Switchgear bays stand side by side, each with its own walls. This is the right wall of a switch bay, back to back with the next bay's wall at x = 0. y runs back from the covers' face, z up from the floor. We need 600 a year.

- From z 275 to 1630; covers end at y 20, with M4 screw points at x -15, z 1241.5 and x -13, z 1282.5 and 1614.
- Carries a floor pan at z 275, a cable rail at z 420, a shelf at z 1269 and a top plate at z 1630. In one of its two places the next bay has its shelf at z 951 and a second rail at z 530, held through both walls.
- Back wall: front face y 380, up to z 740.
- Gas tank: front at y 240 above z 940, at y 380 below, the edge at y 240, z 940 bent to an outside radius of 7; its roof lip reaches forward to y 212 at z 1625 to 1628.
- An earth bar crosses at y 372 to 380, z 333 to 363.
- No gap to the next bay above 5 mm.

Two places with different neighbours, and one part for both: I give the sheet the rivet holes of every bay, twelve in all, so that the lower shelf and second rail next door can be riveted through it. It is 2 mm galvanised steel, laser-cut, bent and powder coated.

The outline follows the tank. Above z 936 the sheet ends at y 238, 2 mm from the tank's front. Below, it runs back to y 376, 4 mm from the back wall. The step passes 4 mm under the tank. Notches let the earth bar through with 2 to 3 mm to spare, and the roof lip with 1 to 2 mm. The tank's edge at the step is round, so the sheet's inner corner at y 238, z 936 is rounded too, to a radius of 9, which leaves 2 to 4 mm; past a square corner a 6 mm rod would go through, 1 mm over the limit. All gaps stay below 5 mm.

The front flange, 26 mm wide, takes the standoffs for cover and fascia. The rear flange lies on the back wall and is riveted at z 420 and 690. It starts at z 376, because the earth bar crosses below.

CAD program (CadQuery, mm):

```python
"""Right partition."""

import cadquery as cq

BAYS = range(3)
PLINTH_H = 275
TOP = 1630
SPLIT = (1269, 1269, 951)  # seam between cable cover and fascia
T = 2
POST_Y = 20  # the posts stand behind covers and fascias
POST_W = 26
RIVET_HOLE = 4.9
CLINCH_D = 7.1
RIVET_EDGE = 14
BACK_RIVET_Z = (420, 690)
TOP_SCREW_Y = (40, 224)
EARTH_Z = 348
EARTH_W = 30
EARTH_T = 8
COVER_SCREW_EDGE, COVER_SCREW_Z = 15, (1241.5, 1241.5, 921)
FASCIA_SCREW_EDGE = 13
FASCIA_SCREW_Z = ((1282.5, 1614), (1282.5, 1614), (964, 1282.5, 1614))
CABLE_Y = 251
CLEAT_Z = 420
CLEAT_BACK = 28
CT_Z = 530
CT_BACK = 55
TANK_Y = 240
STEP_Y = 380
TANK_Z, STEP_Z, ROOF_Z = 740, 940, 1625
STEP_R = 9  # of the wall's inner corner, round the tank's edge of radius 7


def wall_rivets(bay):
    """Where pan, rails, shelf and top plate of a bay are riveted to its walls: y, z."""
    rails = [(CLEAT_BACK, CLEAT_Z), (CT_BACK, CT_Z)][:2 if bay == 2 else 1]
    return [*[(y, PLINTH_H + 18) for y in (70, 330)], *[(CABLE_Y + back + dy, z) for back, z in rails for dy in (20, 38)],
            *[(y, z - 16) for z in (SPLIT[bay], TOP) for y in (70, 195)]]


def sheet(y0, y1, z0, z1):
    """A flat piece of the wall."""
    return cq.Workplane("YZ").center((y0 + y1) / 2, (z0 + z1) / 2).rect(y1 - y0, z1 - z0).extrude(T)


def flange(y, way, start, end):
    """Bent edge of the wall with its outer face at y; way is the direction in y towards the wall."""
    leg = T / 2 + 10
    return (
        cq.Workplane("XY", origin=(0, y, start))
        .moveTo(POST_W, 0)
        .lineTo(2 * T, 0)
        .tangentArcPoint((0, way * 2 * T), relative=False)
        .lineTo(0, way * leg)
        .lineTo(T, way * leg)
        .lineTo(T, way * 2 * T)
        .tangentArcPoint((2 * T, way * T), relative=False)
        .lineTo(POST_W, way * T)
        .close()
        .extrude(end - start)
    )


def drill(plane, origin, d, points, reach=10):
    """Tools for holes through a plane, reaching so far to both sides of it."""
    return cq.Workplane(plane, origin=origin).pushPoints(sorted(set(points))).circle(d / 2).extrude(reach, both=True)


def post_holes(bays):
    """For the standoffs on which fascias and covers are screwed. On this wall the holes at z 921 and 964 stay empty."""
    points = [(x, z) for bay in bays for x, z in [(COVER_SCREW_EDGE, COVER_SCREW_Z[bay]), *[(FASCIA_SCREW_EDGE, z) for z in FASCIA_SCREW_Z[bay]]]]
    return drill("XZ", (0, POST_Y, 0), CLINCH_D, points)


def make_left_partition():
    edge, notch = STEP_Y - 2 * T, EARTH_Z + EARTH_W / 2 + 3
    return (
        sheet(POST_Y + 2 * T, TANK_Y - 2, PLINTH_H, TOP)
        .union(sheet(POST_Y + 2 * T, edge, PLINTH_H, STEP_Z - 4))
        .edges(cq.NearestToPointSelector((T / 2, TANK_Y - 2, STEP_Z - 4)))
        .fillet(STEP_R)  # a square corner would leave too wide a gap to the tank
        .cut(sheet(STEP_Y - EARTH_T - 2, edge, 2 * EARTH_Z - notch, notch))  # the earth bar passes here
        .cut(sheet(TOP_SCREW_Y[1] - 14, TANK_Y, ROOF_Z - 1, TOP))  # and here the tank's roof
        .union(flange(POST_Y, 1, PLINTH_H, TOP))
        .union(flange(STEP_Y, -1, notch + 10, TANK_Z - 10))
        .cut(drill("YZ", (0, 0, 0), RIVET_HOLE, [p for bay in BAYS for p in wall_rivets(bay)]))
        .cut(drill("XZ", (0, STEP_Y - T / 2, 0), RIVET_HOLE, [(RIVET_EDGE, z) for z in BACK_RIVET_Z]))
        .cut(post_holes(BAYS))
    )


result = make_left_partition().mirror("YZ")
```
